Inlet side of a small flexible-impeller pump for farm chemicals; two in each spraying drone, 4,000 a year.

Datum: shaft axis on the joint face, x toward the outlet.
- The housing's chamber is 38 mm across, with its centre 1 mm off the shaft in y. A face O-ring of 43 mm bore lies in a groove in the housing round it.
- A six-vane rubber impeller wipes your face. Its hub is 16 mm across.
- Four M4 screws on a 60 mm circle, at 45° to x, clamp the cover, the housing and the motor together.
- The suction side is at −x. The filter's socket there is centred at x −13, 16 mm in bore with an O-ring, and begins 3.2 mm behind the joint face. It takes a plug 12 mm long.

Up to 7.5 L/min and 1.5 bar.

The cover closes the chamber, feeds it and gives the vanes a face to run on. Glass-filled polypropylene resists the chemicals and stays flat, and moulding makes face, ports and spigot in one shot.

The disc is 3 mm thick and 53.2 mm across, centred on the chamber rather than the shaft, so it covers the O-ring evenly. Four lugs reach the screws. At 1.5 bar the push is 0.15 × π/4 × 45² = 239 N, or 60 N a screw.

The spigot stands at x −13, 16 mm across and 12 mm long beyond the disc, with a tapered lead into the O-ring. It plugs straight into the filter, so there is no suction hose to leak. Its bore is 10.6 mm.

Two curved grooves, 1 mm deep and 100° long, lie in the face on the suction and outlet sides. They let each cell between two vanes fill and empty for as long as its volume changes, so no liquid is trapped and squeezed.

The part in CadQuery (millimetres):

```python
"""Pump cover."""

import math
import cadquery as cq

PUMP_INLET = 13
INLET_D = 16
CHAMBER_D = 38
CHAMBER_OFF = 1
PUMP_COVER_T = 3
PUMP_BOLTS = [(30 * math.cos(math.radians(a)), 30 * math.sin(math.radians(a))) for a in range(45, 360, 90)]


def tan(a):
    return math.tan(math.radians(a))


def boss(spots, d, h, draft):
    """Round bosses of diameter d at z = 0, narrowing downward over h."""
    cone = cq.Solid.makeCone(d / 2, d / 2 - h * tan(draft), h, cq.Vector(0, 0, 0), cq.Vector(0, 0, -1))
    return cq.Workplane("XY").pushPoints(spots).eachpoint(lambda loc: cone.moved(loc))


r, end = INLET_D / 2, -PUMP_COVER_T - 12

inlet = (
    cq.Workplane("XZ", origin=(-PUMP_INLET, 0, 0))
    .polyline([(0, -1), (r + 0.03, -1), (r - 0.1, end + 1.5), (r - 0.7, end), (0, end)])
    .close()
    .revolve(360, (0, 0, 0), (0, 1, 0))
)

cover = (
    boss([(0, CHAMBER_OFF)], CHAMBER_D + 15.2, PUMP_COVER_T, 2)
    .union(boss(PUMP_BOLTS, 11, PUMP_COVER_T, 2))
    .union(inlet)
)

# kidneys: no cell changes its size while it is shut
kidney = (
    cq.Workplane("XZ")
    .moveTo(13, -0.5)
    .rect(4, 1)
    .revolve(100, (0, 0, 0), (0, 1, 0))
)
for a in (-50, 130):
    cover = cover.cut(kidney.rotate((0, 0, 0), (0, 0, 1), a))

cover = cover.cut(boss([(-PUMP_INLET, 0)], 10.6, -end, -0.6))
cover = cover.cut(boss(PUMP_BOLTS, 4.4, PUMP_COVER_T, -1))

result = cover
```
